The base carries everything in a 3.5-inch server disk drive and forms its outer walls: 101.6 mm wide, at most 147 long, with 6-32 holes to SFF-8301. Measured from centre line, connector end and underside, it takes a spindle motor (33 mm register, 38 mm flange, seated from below at height 4.9) at (0, 101.2), a pivot with an 8 mm foot at (-3.3, 60.2, height 11), and a magnet yoke at height 7.3. It also takes a separator plate between the platters (four M2 screws 37.8 mm from the spindle's axis, at height 18.9), a sealed feed-through for the heads' flex cable in a 7 x 16 mm window at (28, 38), the cable's bracket and a filter housing (three M2 screws at height 10.2), and an upright air filter in two slots at x = -35. Two 70 mm platters turn at 15,000 rpm between heights 17 and 22 and need a close wall round them. A circuit board with an SAS plug, whose two ears are screwed on through the board, bears on it from below at 3.9, and a cover seals on top at 22.5. The drive weighs about 0.5 kg, must take 250 g shocks, and gives off 13 W into a 1.5 m/s air stream. Two million are needed a year.

At two million a year this is a die casting, in aluminium A380, which also spreads the 13 W. The mould parts at 12.5 mm height, but round the shallow fields in the side walls the line steps down to 4.5 and 7.5 mm, so that the upper half forms them and they don't lock in the lower. These fields lean 1° and the pads of the side holes 0.8°; elsewhere the outer walls lean 1.5° above 12.5 mm and 2° below. The main inner walls have 2°. The floor is 2.4 mm thick, from 4.6 to 7.0. The thick corners and side walls are cored from underneath up to 15 to 18 mm, so that they don't shrink into pores.

The shroud's radius is 35.9 mm at the lip and 35.7 at the lower platter, which leaves 0.7 to 0.9 mm round the rims. Casting can't hold the motor, pivot and yoke seats true to each other, so these are milled: a 33 mm bore, an 8 mm bored rim for the pivot's foot, and four yoke seats that carry 0.3 mm of stock. Seven M3 threads in the lip take the cover. The casting is painted, with the machined seats masked.

The model, in build123d:

```python
"""Base."""

from math import copysign, cos, radians, sin, tan
from build123d import *

def polar(r, angle, about=(0, 0)):
    return (about[0] + r * cos(radians(angle)), about[1] + r * sin(radians(angle)))


CUT = Mode.SUBTRACT
WIDTH, LENGTH = 101.6, 146.2
SIDE = WIDTH / 2
SIDE_HOLE_Z, SIDE_HOLE_YS = 6.35, (28.5, 70.1, 130.1)
BOTTOM_HOLES = [(s * 95.25 / 2, y) for s in (-1, 1) for y in (41.28, 85.73)]
UNC6, M3, M25, M2 = (3.5, 0.794), (3, 0.5), (2.5, 0.45), (2, 0.4)  # diameter, pitch
SPINDLE = (0, 101.2)
PLATTER_T = 1.27
PLATTER_TOP = 22
SPACER_T = 2.4
PLATTER_ZS = [PLATTER_TOP - 2 * PLATTER_T - SPACER_T, PLATTER_TOP - PLATTER_T]  # two platters
MOTOR_BORE, MOTOR_FLANGE_D, MOTOR_SEAT, MOTOR_RING = 33, 38, 4.9, 9
SEPARATOR_T = 1.2
EAR_R = 37.8
EAR_ANGLES = (-34, 45, 135, 225)
EARS = [polar(EAR_R, a, SPINDLE) for a in EAR_ANGLES]
LEDGE = PLATTER_ZS[0] + PLATTER_T + (SPACER_T - SEPARATOR_T) / 2
PIVOT = (-3.3, 60.2)
PIVOT_SEAT = 11
PIVOT_FOOT_D = 8
PIVOT_RIM = 0.6
COIL_Z = 14.2
AIR_GAP = 0.6
MAGNET_T = 3.8
YOKE_T = 2.5
YOKE_SEAT = COIL_Z - AIR_GAP - MAGNET_T - YOKE_T
YOKE_SCREWS = [(-36, 56), (3.4, 25.4)]
YOKE_SEATS = [*YOKE_SCREWS, (-14, 22), (-19, 53)]
FLEX_T = 0.1
FEED = (28, 38)
FEED_WINDOW = (7, 16)
FEED_TOP = 10.1
BRACKET_Z = FEED_TOP + FLEX_T
BRACKET_SCREWS = [(22.5, 19.5), (31, 53.5)]
WELL = (16.3, 25.9)
FILTER_X = -35
UNDER, FLOOR, PARTING, LIP = 4.6, 7, 12.5, 22.5
OUTER_DRAFT, DRAFT, STOCK, SPOT_FACE = 1.5, 2, 0.3, 10
SHROUD_R = 35.9
BAY = [(-35, 11, 13), (35, 11, 13), (47.5, 33.5, 12), (47.5, 69.5, 18), (29, 90.5, 2), (-5, 129.5, 2), (-26, 136.8, 12), (-39, 136.8, 8), (-45.5, 126, 12), (-41.3, 90.5, 6), (-47.6, 78, 6), (-47.6, 33.5, 12)]
ISLAND = [(-35.9, 78.4, 1), (-29, 80.5, 0.6), (-25, 101, 0.6), (-28, 121.5, 0.6), (-32.2, 125.8, 0.7), (-38.7, 124, 1.6), (-37.9, 100, 20)]
LEDGES = [[(-33.2, 71, 1.5), (-23, 71, 2), (-11.8, 64.8, 0.8), (-10, 70, 0.8), (-28, 84, 0.8), (-33.2, 82, 0.8)],
          [(-33, 124.6, 0.8), (-27, 119.5, 0.8), (-21.5, 127.5, 0.8), (-26.6, 132.4, 2.5)],
          [(26, 78.8, 0.8), (31.5, 76.6, 2.5), (38.5, 81.5, 0.8), (31, 88, 0.8)]]
EAR_POCKET = [(19, 126.8, 1), (27.7, 116.5, 1), (36, 124.8, 2.5), (25.3, 134, 2.5)]
LEDGE_HOLES = [(30.2, 124.4), (-30.6, 74.5)]
STEP_Y, STEP_Z = 15.5, 12.5
FILTER_SLOTS = [(FILTER_X, 123.4), (FILTER_X, 137.4)]
FILTER_SLOT, FILTER_SEAT = (2.4, 6.4), 9.5
FILTER_SILL = (FILTER_X, 130.5, 3.4, 16, 0.8)  # shuts the channel under the filter
COVER_HOLES = [(-47.3, 19.5), (47.3, 19.5), (0, 4.5), (-47.3, 92), (41.3, 90.7), (-43.3, 139.5), (26, 139.5)]
CORNER_PAD, CORNER_PAD_Z = (7, 8.5), 21.6
SCALLOP_YS, END_NOTCH, NOTCH_DEPTH = (14.8, 132.3), (29.5, 44, 1.4), 3
PITS, PIT_D, PIT_DEPTH = [(-40.6, 8.5), (42, 136)], 3, 2
PANELS, PANEL, MARKS, MARK_D, MARK_DEPTH = [(-19, 5.3), (19, 5.3)], (12.5, 5), [(-35, 116.8), (-32.8, 82.8)], 3.6, 0.2
SIDE_FIELD = [(32, 23, 0), (32, PARTING, 0), (34.5, 11, 1), (36, 4.5, 1.5), (64, 4.5, 1.5), (65.5, PARTING, 1), (76, PARTING, 1.5), (77.5, 7.5, 1), (114.5, 7.5, 1.5), (116, PARTING, 1), (117.5, PARTING, 0), (117.5, 23, 0)]
SIDE_PAD = (8, 10)
DIMPLES, DIMPLE_D, DIMPLE_DEPTH = [(92.2, 16.5), (86.2, 7.8), (77.3, 7), (41.5, 7.6), (9.6, 14.5), (4.6, 13.5)], 3, 0.8  # y, z on the left wall
RAIL_X, RAIL_YS, END_STEPS = 44.4, (19.7, 137), (9.5, 6)
PLUG_BAY = [(55, -5, 0), (55, RAIL_YS[0], 0), (43, RAIL_YS[0], 1.5), (39, 13.3, 1.5), (-39, 13.3, 1.5), (-43, RAIL_YS[0], 1.5), (-55, RAIL_YS[0], 0), (-55, -5, 0)]
CORES = [  # height of the roof, and outline
    (18, [(38.7, 95, 1.5), (47.8, 95, 1.5), (47.8, 125.5, 1.5), (43.8, 126.5, 1.2), (43.8, 134, 1.2), (47.8, 136.5, 1.2), (47.8, 143.2, 1.5), (30, 143.2, 1.5), (30, 133.5, 1.5), (38.6, 126, 2), (34.6, 118.5, 2), (38.2, 109, 8)]),
    (15.8, [(35.6, 87, 1.5), (43.5, 77.5, 1.2), (43.5, 90, 1), (47.8, 90, 1), (47.8, 99, 1), (38.5, 99, 1)]),
    (15.8, [(-47.9, 89.6, 1.2), (-43.6, 89.6, 1.2), (-44, 102, 1.2), (-47.9, 102, 1.2)]),
    (15, [(30.2, 124.6, 1.2), (35.6, 117, 1.2), (41, 122, 1.2), (33, 136, 1.2), (29.8, 134, 1.2)]),
    *[(15, [(s * 40.6, 17.6, 0.8), (s * 48.2, 17.6, 1), (s * 48.2, 23.5, 1), (s * 43.8, 23.5, 1)]) for s in (-1, 1)],
    (15.8, [(-48, 134.4, 1), (-43.5, 134.4, 1), (-38.8, 139, 1), (-38.8, 143.4, 1.2), (-48, 143.4, 1.2)]),
    (18, [(-31, 139.4, 1.3), (-21, 138, 8), (-14, 136.8, 8), (0, 139.6, 8), (11, 138.2, 8), (22, 133, 1.2), (22, 143.4, 1.5), (-31, 143.4, 1.3)]),
    *[(18, [(s * 3.5, 2.8, 1.2), (s * 42, 2.8, 1.2), (s * 42, 15, 0.8), (s * 39, 13.5, 1), (s * 33, 8.5, 6), (s * 3.5, 8.5, 1.2)]) for s in (-1, 1)]]
BOARD_TOP = 3.9
PLUG_X = -20.68
PLUG_EAR_HOLE = (24.1, 13.5)
PLUG_SCREWS = [(PLUG_X + s * PLUG_EAR_HOLE[0], PLUG_EAR_HOLE[1]) for s in (-1, 1)]  # through the plug's ears and the board
CONTACT_SCREWS = [(28, 23.5), (24.5, 52.5), (-10, 76.5)]  # beside the spring contacts of feed-through and motor
BOARD_SCREWS = [(44.8, 13.5), (-32.5, 80), (32.5, 80), *CONTACT_SCREWS]
TOP_TAPS = [(M3, 4.5, LIP, COVER_HOLES), (M2, 4.5, LEDGE, EARS), (M25, 4.3, PIVOT_SEAT, [PIVOT]), (M25, 4.3, YOKE_SEAT, YOKE_SCREWS), (M2, 3.9, BRACKET_Z, [*BRACKET_SCREWS, WELL])]
BOTTOM_TAPS = [(UNC6, 3.8, 0, BOTTOM_HOLES), (M2, 4.1, BOARD_TOP, BOARD_SCREWS), (M2, 4.4, BOARD_TOP, PLUG_SCREWS)]
SIDE_TAP = 3.8


def outline(corners, z=0):
    """A level face at height z through (x, y, corner radius)."""
    face = Face(Wire.make_polygon([(x, y, z) for x, y, _ in corners]))
    for x, y, r in corners:
        if r:
            face = face.fillet_2d(r, [face.vertices().sort_by_distance((x, y, z))[0]])
    return face if face.normal_at().Z > 0 else -face


def inset(corners, by):
    """The same outline, smaller all round."""
    points = [Vector(x, y) for x, y, _ in corners]
    inward = 1 if sum(p.cross(q).Z for p, q in zip(points, points[1:] + points[:1])) > 0 else -1
    moved = []
    for p, q, s, (_, _, r) in zip(points[-1:] + points, points, points[1:] + points[:1], corners):
        a, b = (q - p).normalized(), (s - q).normalized()
        q += Vector(-a.Y - b.Y, a.X + b.X) * (inward * by / (1 + a.dot(b)))
        moved.append((q.X, q.Y, r and max(r - copysign(1, a.cross(b).Z) * inward * by, 0.2)))
    return moved


def drafted(corners, z, to, draft, mode=Mode.ADD):
    """An outline at z, carried to another height with draft: it shrinks, or grows if the draft is negative."""
    return loft([outline(corners, z), outline(inset(corners, abs(to - z) * tan(radians(draft))), to)], ruled=True, mode=mode)


def oblong(x, y, w, h, r):
    return [(x + i * w / 2, y + j * h / 2, r) for i, j in ((-1, -1), (1, -1), (1, 1), (-1, 1))]


def boss(places, d, z, root, draft=DRAFT, mode=Mode.ADD):
    """Drafted round bosses whose free end, d across, lies at z."""
    ends = (d / 2 + abs(z - root) * tan(radians(draft)), d / 2)
    with Locations(*[(x, y, (z + root) / 2) for x, y in places]):
        Cone(*(ends if z > root else ends[::-1]), abs(z - root), mode=mode)


def tapped(thread, depth):
    """A blind tapped hole with a chamfered mouth, at each of the current locations."""
    d, pitch = thread
    CounterSinkHole(d / 2, d / 2 + pitch * 0.7, depth, 90)
    Hole(core_drill(thread) / 2, drill_depth(thread, depth))


def core_drill(thread):
    return round((thread[0] - thread[1]) * 20) / 20


def drill_depth(thread, depth):
    return depth + 1.6 * thread[1]


def side_wall(s):
    """The left (-1) or right (1) wall as a plane that faces outward; its x is s times the drive's y."""
    return Plane((s * SIDE, 0, 0), (0, s, 0), (s, 0, 0))


def side_field(s, reach=1):
    """The shallow field that is sunk in a side wall."""
    plane = side_wall(s).offset(-0.3).rotated((0, -s, 0))
    return Solid.extrude(plane * outline([(s * y, z, r) for y, z, r in SIDE_FIELD]), (s * reach, 0, 0))


def base_casting():
    with BuildPart() as casting:
        plan = oblong(0, LENGTH / 2, WIDTH, LENGTH, 1.8)
        drafted(plan, PARTING, LIP, OUTER_DRAFT)
        drafted(plan, PARTING, 0, DRAFT)
        for s in (-1, 1):
            add(side_field(s), mode=CUT)
            for y in SIDE_HOLE_YS:
                drafted(oblong(s * (SIDE - 1.5), y, 3, SIDE_PAD[0], 0), PARTING, PARTING - SIDE_PAD[1], 0.8)

        # underside: the board's bay between two rails, a step at each end, cored walls, bosses
        drafted(oblong(0, LENGTH / 2, 2 * RAIL_X, LENGTH + 10, 0), 0, UNDER, 4, CUT)
        drafted(oblong(0, RAIL_YS[1] + 10, WIDTH + 10, 20, 0), 0, END_STEPS[1], 3, CUT)
        drafted(PLUG_BAY, 0, END_STEPS[0], 3, CUT)
        for roof, core in CORES:
            drafted(inset(core, -0.2), 0, roof, DRAFT, CUT)
        for x, y in (PLUG_SCREWS[0], BOARD_SCREWS[0]):
            drafted(oblong(x, y - 4.2, 4.8, 13.6, 2.2), BOARD_TOP, END_STEPS[0], -DRAFT)
        boss(PLUG_SCREWS[1:], 5.5, BOARD_TOP, END_STEPS[0])
        boss(BOARD_SCREWS[1:], 5.5, BOARD_TOP, UNDER, 10)
        boss(YOKE_SCREWS, 6, 1, UNDER, 3)

        # inside: bay and air channel, the shroud with its ledges, filter slots and seats
        bay = drafted(BAY, LIP, FLOOR, DRAFT, Mode.PRIVATE)
        bay = bay.fillet(1, bay.edges().group_by(Axis.Z)[0])
        add(bay - drafted(oblong(0, 0, WIDTH, 2 * STEP_Y, 0), STEP_Z, UNDER, -4, Mode.PRIVATE), mode=CUT)
        drafted(ISLAND, LIP, FLOOR, -DRAFT)
        for ledge in LEDGES:
            drafted(ledge, LEDGE, FLOOR, -DRAFT)
        drafted(EAR_POCKET, LIP, LEDGE, 4, CUT)
        boss([SPINDLE], 2 * (SHROUD_R - (LIP - FLOOR) * tan(radians(DRAFT))), FLOOR, LIP, DRAFT, CUT)
        drafted(oblong(*FILTER_SILL), FILTER_SEAT, FLOOR, -DRAFT)
        for x, y in FILTER_SLOTS:
            drafted(oblong(x, y, *FILTER_SLOT, 0.8), LIP, FILTER_SEAT, DRAFT, CUT)
        for s in (-1, 1):
            drafted(oblong(s * 46.4, SIDE_HOLE_YS[1], 5.4, 7.5, 2), FLOOR + 3, FLOOR, -4)
        boss([SPINDLE], MOTOR_BORE + 5, MOTOR_RING, FLOOR, 5)
        boss([SPINDLE], MOTOR_BORE - 0.9, UNDER, MOTOR_RING, 3, CUT)
        boss([PIVOT], PIVOT_FOOT_D + 3, PIVOT_SEAT + PIVOT_RIM, FLOOR, 3)
        for seat in YOKE_SEATS:
            boss([seat], 9, YOKE_SEAT + STOCK, FLOOR, 10)
        boss([*BRACKET_SCREWS, WELL], 5, BRACKET_Z, FLOOR, 4)
        boss(CONTACT_SCREWS, 4.5, BRACKET_Z - 0.4, FLOOR, 4)
        drafted(oblong(*FEED, *FEED_WINDOW, 1.5), UNDER, FLOOR, -4, CUT)

        # lip: scallops, notches, locating pits, label panels and ejector marks
        x0, x1, deep = END_NOTCH
        notches = [[(s * 54, y - 7.5, 1), (s * 46.3, y, 3.5), (s * 54, y + 7.5, 1)] for s in (-1, 1) for y in SCALLOP_YS]
        notches += [oblong(s * (x0 + x1) / 2, y, x1 - x0, 2 * deep, 0.6) for s in (-1, 1) for y in (0, LENGTH)]
        for notch in [*notches, oblong(0, -0.5, 12, 2.4, 1)]:
            drafted(notch, LIP, LIP - NOTCH_DEPTH, 4, CUT)
        boss(PITS, PIT_D, LIP - PIT_DEPTH, LIP, 48, CUT)
        for x, y in PANELS:
            drafted(oblong(x, y, *PANEL, 0.6), LIP, LIP - MARK_DEPTH, 10, CUT)
        boss(MARKS, MARK_D, LIP - MARK_DEPTH, LIP, 10, CUT)
    return casting.part


def corner_pads():
    """The inner edge of each corner pad, from the end wall to the side wall."""
    return [[(s * (SIDE - CORNER_PAD[0]), y), (s * SIDE, y + way * CORNER_PAD[1])] for s in (-1, 1) for y, way in ((0, 1), (LENGTH, -1))]


with BuildPart() as base:
    add(base_casting())
    for a, b in corner_pads():
        extrude(outline([(*a, 0), (*b, 0), (b[0], a[1], 0)], CORNER_PAD_Z), 1, mode=CUT)
    with Locations((*PIVOT, PIVOT_SEAT + PIVOT_RIM)):
        Hole(PIVOT_FOOT_D / 2, PIVOT_RIM)
    with Locations(*[(x, y, YOKE_SEAT) for x, y in YOKE_SEATS]):
        Cylinder(SPOT_FACE / 2, STOCK, align=(Align.CENTER, Align.CENTER, Align.MIN), mode=CUT)
    with Locations(Plane((*SPINDLE, UNDER), z_dir=(0, 0, -1))):
        CounterBoreHole(MOTOR_BORE / 2, MOTOR_FLANGE_D / 2 + 0.2, MOTOR_SEAT - UNDER, MOTOR_RING)
    for taps, way in ((TOP_TAPS, 1), (BOTTOM_TAPS, -1)):
        for thread, depth, z, places in taps:
            with Locations(*[Plane((x, y, z), z_dir=(0, 0, way)) for x, y in places]):
                tapped(thread, depth)
    with Locations(*[(x, y, LEDGE) for x, y in LEDGE_HOLES]):
        CounterSinkHole(0.8, 1.5, 2, 90)
    with Locations(*[side_wall(s) * Pos(s * y, SIDE_HOLE_Z) for s in (-1, 1) for y in SIDE_HOLE_YS]):
        tapped(UNC6, SIDE_TAP)
    with Locations(*[side_wall(-1) * Pos(-y, z) for y, z in DIMPLES]):
        Hole(DIMPLE_D / 2, DIMPLE_DEPTH)

result = base.part
```
